- Pivot of a hinged arm that holds leg slings over a bed.
- Datum: outer face of the right cheek; the axis runs left.
- Two fixed cheeks, each 4 mm thick with a 12 mm bore; outer faces at 0 and 50 mm.
- Between them the arm turns on two bronze bushes, bore 12.02 mm, at 4.5 to 14.5 and 35.5 to 45.5 mm.
- A latch fork with a 12.3 mm slot slides on the middle, and a spring tag with a 12.2 mm bore hangs there.
- The arm moves by hand through 90°, a few times a day.
- Load: up to 1.8 kN across the axis, shared by both bushes.
- It goes in from the right and must come out for service. It must not work loose or squeeze the cheeks together.
- Hands pass both ends.
- 120 a year.

Everything on this pivot but the socket in its head is round and in line, so it is turned from C45 bar in one clamping with the tailstock.

The shank is 11.94 mm, which leaves 0.08 mm in the bushes. Each bush passes 0.9 kN to its cheek over a lever of about 7.5 mm: 6.8 N m, or 40 MPa.

The right end has a round head, 18 mm across and 4 mm high, rounded by 3 mm where hands pass. The left end steps down to an M10 thread for a washer and locknut. The shank is 49.8 mm long, 0.2 mm less than the cheeks' outside width, so the washer bears on the cheek and not on the pin's shoulder. The locknut needs only to be snug, which spares the cheeks.

A relief 8 mm in diameter and 3 mm long lets the thread run out. The pin is zinc-plated.

With a plain head, the pin couldn't be held while the locknut goes on or comes off: the nut drags on the thread with up to about 10 N m, the shank is loose in its bores, and the rounded head leaves a wrench only 1 mm of straight edge. So the head has a hexagon socket for a key, 6 mm across flats and 4 mm deep, broached after turning. Its pilot hole, 6.1 mm in diameter, goes 1.5 mm deeper before its point, which leaves room for the chips.

The part in CadQuery (millimetres):

```python
"""Arm pin."""

import cadquery as cq

PIN = 12
PIN_THREAD = 13
TIP_CHEEK_Y = 21
TIP_CHEEK_T = 4
SOCKET, SOCKET_DEPTH = 6, 4  # holds the pin against the locknut's drag

ARM_GRIP = 2 * (TIP_CHEEK_Y + TIP_CHEEK_T)
grip = ARM_GRIP - 0.2
top = grip + 3 + PIN_THREAD

r = PIN / 2 - 0.03
part = (
    cq.Workplane("XZ")
    .moveTo(0, -4)
    .lineTo(9 - 3, -4)
    .tangentArcPoint((9, -4 + 3), relative=False)
    .lineTo(9, 0)
    .lineTo(r, 0)
    .lineTo(r, grip - 0.3)
    .lineTo(r - 0.3, grip)
    .lineTo(4, grip)
    .lineTo(4, grip + 3)
    .lineTo(5, grip + 3)
    .lineTo(5, top - 1)
    .lineTo(5 - 1, top)
    .lineTo(0, top)
    .close()
    .revolve(360, (0, 0), (0, 1))
)

pilot = SOCKET / 2 + 0.05
bore = (
    cq.Workplane("XZ")
    .polyline([(0, -4), (pilot, -4), (pilot, 1.5), (0, 3.3)])  # deeper than the socket, for the broach's chips
    .close()
    .revolve(360, (0, 0), (0, 1))
)
socket = (
    cq.Workplane("XY")
    .workplane(offset=-4)
    .polygon(6, 2 * SOCKET / 3 ** 0.5)
    .extrude(SOCKET_DEPTH)
)

result = part.cut(bore).cut(socket)
```
